Where a folded bulkhead nests inside a robot's folded aluminium tub, a gap of about 0.9 mm is left on each side, because bends never come out exact. Fill it, so that the screws do not pull the walls out of shape.

Take the bulkhead's outer face as datum. Its side flange is flat from 7 to 29 behind that face and ends 25 above the upper screw. Two M5 screws cross the gap 18 behind the face, one 52 above the other, and may sit 1 off centre. The filler goes in from above, before the screws. The joint carries the axle's shocks and gets damp. Two bulkheads a robot make it 600 a year.

The filler must be hard, since anything soft would let the screws loosen under the axle's shocks. A flat strip of 0.91 sheet fits the nominal gap. It is 5052 aluminium like its neighbours, so damp starts no corrosion between unlike metals. If a gap comes out different, the same outline is laser cut from another gauge.

The strip is 20 wide and centred on the screws, so it covers the flange from 8 to 28 behind the face and stays off the bend. It is 87 long, from 10 below the lower screw to the flange's upper end, where a fitter can reach it.

Holes of 7 let the M5 screws sit 1 off centre. Corners of 3 mm help the strip slide down without catching.

The model, in build123d:

```python
"""Bulkhead shim, drawn flat. X = 0 is the screws' line, 18 behind the bulkhead's outer face; Y is the height above the ground; Z is the thickness."""

import math
from functools import cache
from itertools import pairwise
from build123d import *

SHEET = 2.28
DECK_Z = 156.5
TUB_TOP = DECK_Z - SHEET
BULKHEAD_BOLT_Z = (76, 128)
SHIM = 0.91
FLOAT_HOLE = 7


def outline(*corners):
    """A face through corners (u, v) or (u, v, radius)."""
    spots = [Vector(c[0], c[1]) for c in corners]
    turns = []
    for k, (corner, here) in enumerate(zip(corners, spots)):
        back, on = (spots[k - 1] - here).normalized(), (spots[(k + 1) % len(spots)] - here).normalized()
        if len(corner) > 2 and corner[2]:
            half = math.radians(back.get_angle(on)) / 2
            reach, crest = corner[2] / math.tan(half), corner[2] / math.sin(half) - corner[2]
            turns.append((here + back * reach, here + (back + on).normalized() * crest, here + on * reach))
        else:
            turns.append((here,))
    edges = []
    for turn, following in pairwise(turns + turns[:1]):
        if len(turn) == 3:
            edges.append(Edge.make_three_point_arc(*turn))
        if (turn[-1] - following[0]).length > 1e-6:
            edges.append(Edge.make_line(turn[-1], following[0]))
    face = Face(Wire(edges))
    return face if face.normal_at().Z > 0 else -face


def oblong(u0, u1, v0, v1, radius=0):
    return outline((u0, v0, radius), (u1, v0, radius), (u1, v1, radius), (u0, v1, radius))


@cache
def make_bulkhead_shim():
    with BuildPart() as shim:
        with BuildSketch():
            add(oblong(-10, 10, BULKHEAD_BOLT_Z[0] - 10, TUB_TOP - 1, 3))
            with Locations([(0, z) for z in BULKHEAD_BOLT_Z]):
                Circle(FLOAT_HOLE / 2, mode=Mode.SUBTRACT)
        extrude(amount=SHIM)
    return shim.part


result = make_bulkhead_shim()
```
